Pressing this button frees the lever of a server's drive tray. Datum: its pivot pin's axis (x, y) and the tray's underside (z), in mm; +y points into the server.

- Pin: 2.5 in diameter.
- Pocket: clear from z = 1.57 to 15.63; the tray's front face is at y = −9. The side wall is at x = −13.4 there and leans in by 0.6 degrees towards the rear. A post stands against it, out to x = −6.2, from y = 2.3 back.
- Lever: a tongue on its tip has its front face at y = −6.9 and ends at x = −0.1. The lever's outer plate begins at x = 1.3. The catch must hold the tongue from the front, and release it within 14.2 degrees of turn.
- A fixed wall at y = 7 can serve as a stop.
- Return spring: a coil round the pin, 4.6 across, from z = 11.6 to 15.55. Its moving leg runs 8 towards −x, with its front side at y = −2.3.
- Insulating and flame-retardant; 36,000 a year.

A push has to become a sideways release, so the catch is a bell crank, moulded in PC-ABS V0.

The button reaches from x = −11.5 to 0 at the tray's face, with a dent 1 mm deep for the finger. Pushed in, it turns the crank, and the hook, 7 mm ahead of the pin, moves sideways. It overlaps the tongue by 1.1 mm. At 14.2 degrees it has moved 1.75 mm and is clear.

A tail reaches back to the wall at y = 7 and sets the rest position. An arm, 1.9 thick, takes the spring's leg at y = −2.3. Above z = 11.5 the hub is cut away for the coil.

The outline is drawn along the pin with 0.6 degrees of draft, so the mould parts at the underside. Only the finger dent needs a slide. The pin's hole is 2.7, for free turning.

CAD program (CadQuery, mm):

```python
"""Tray catch. A push button on a bell crank: its hook covers the lever's tip, and its tail rests on the fixed wall at y = 7."""

import cadquery as cq

TRAY_H = 17.2
CATCH_PIN = (-21, 9)
PIN_D = 2.5
LEVER_Z = 1.7
LEVER_H = 13.9
SPRING_Z = 12
CATCH_SPRING = dict(wire=0.8, r=1.9)
DRAFT = 0.6


def reach(spring):
    return spring["r"] + spring["wire"] / 2


top, seat = LEVER_Z + LEVER_H, -reach(CATCH_SPRING)
plan = [(-11.5, -9), (0, -9), (1, -7.6), (1, -7), (-0.7, -7), (-0.7, -3.8), (2.6, -1.5), (2.6, 1.5), (5, 7), (3, 7), (1, 2.6), (-2.6, 2.4),
        (-2.6, seat), (-9, seat), (-9, seat - 1.9), (-2.7, seat - 1.9), (-2.7, -6.6), (-11.5, -6.6)]

spring_room = (
    cq.Workplane(cq.Plane(origin=(1.5, seat + 5, top), xDir=(1, 0, 0), normal=(0, 0, -1)))
    .rect(10, 10)
    .extrude(top - (SPRING_Z - 0.5), taper=DRAFT)
)
button_recess = (
    cq.Workplane("XZ", origin=(-6.5, -CATCH_PIN[1], TRAY_H / 2))
    .rect(6.5, 9)
    .extrude(-1)
)

catch = (
    cq.Workplane("XY", origin=(0, 0, LEVER_Z))
    .polyline(plan)
    .close()
    .extrude(LEVER_H, taper=DRAFT)
    .cut(spring_room)
    .pushPoints([(0, 0)])
    .circle((PIN_D + 0.2) / 2)
    .cutBlind(LEVER_H)
    .cut(button_recess)
)

result = catch
```
